Wrist cables pass through the middle of a robot's forearm drive, where a hollow shaft spins round them at up to 2,750 rpm. Something must keep the two apart. It turns with the forearm.

Datum: the forearm's rear face inside its 2.5 mm rim, where the drive's output ring seats, measured rearward.

- Seat: recess Ø62 mm, 3 mm deep, in that face. The drive's output ring then covers everything outside Ø55.
- Spinning shaft: bore Ø29, from 4 to 75 mm.
- Pulley on the shaft's end: bore Ø27.5 at its tightest, ending at 80 mm. Its six screw heads spin with it; they leave Ø28 free and end at 83 mm.
- Four leads, Ø5 and Ø6, each with a Ø12 plug that must pass beside the others.
- The leads twist by half a turn each way and must not chafe.
- Dry, no load but the leads' rubbing.
- 400 a year.

The gap between leads and pulley is small, so the wall must be thin, smooth and harmless if it ever touches. Acetal does this without grease and turns cleanly from rod.

The tube is Ø26 outside, 0.75 mm clear of the pulley when centred, and Ø22 inside. That leaves a 2 mm wall and room for a Ø12 plug beside the other leads. It runs 88 mm back from the forearm's face, 8 mm past the pulley and 5 mm past its screw heads, so a slack lead can't fall against the rim. Both mouths are flared by 1 mm, since the leads bend there.

No screws are needed. A Ø61.7 flange, 2.9 mm thick, drops into the recess, and the output ring shuts it in over a band about 3 mm wide. The 0.1 mm left over means that the ring seats on metal and not on plastic. It also leaves the tube loose: with 0.15 mm of play round the flange and a tilt of 0.1 mm across it, the tube can sag by 0.28 mm at the pulley, and 0.47 mm stays clear.

CAD program (OpenSCAD, mm):

```openscad
// Guard tube, drawn along z, which points forward; the forearm's rear face is z = 186.

$fn = 96;

ROOT_X = 186;
// the drive's output ring shuts the guard tube's flange in it
GUARD_SEAT_D = 62;
GUARD_SEAT_DEPTH = 3;
GUARD_R = GUARD_SEAT_D / 2 - 0.15;
GUARD_END = ROOT_X + GUARD_SEAT_DEPTH;
GUARD_OUTSIDE = [
    [12.5, 98], [13, 98.5], [13, ROOT_X + 0.1], [GUARD_R, ROOT_X + 0.1],
    [GUARD_R, GUARD_END - 0.5], [GUARD_R - 0.5, GUARD_END]
];
GUARD_INSIDE = [[12, GUARD_END], [11, GUARD_END - 1], [11, 99], [12, 98]];

// A solid of revolution about z, from [radius, z] corners.
module turned(profile) {
    rotate_extrude()
        polygon(profile);
}

turned(concat(GUARD_OUTSIDE, GUARD_INSIDE));
```
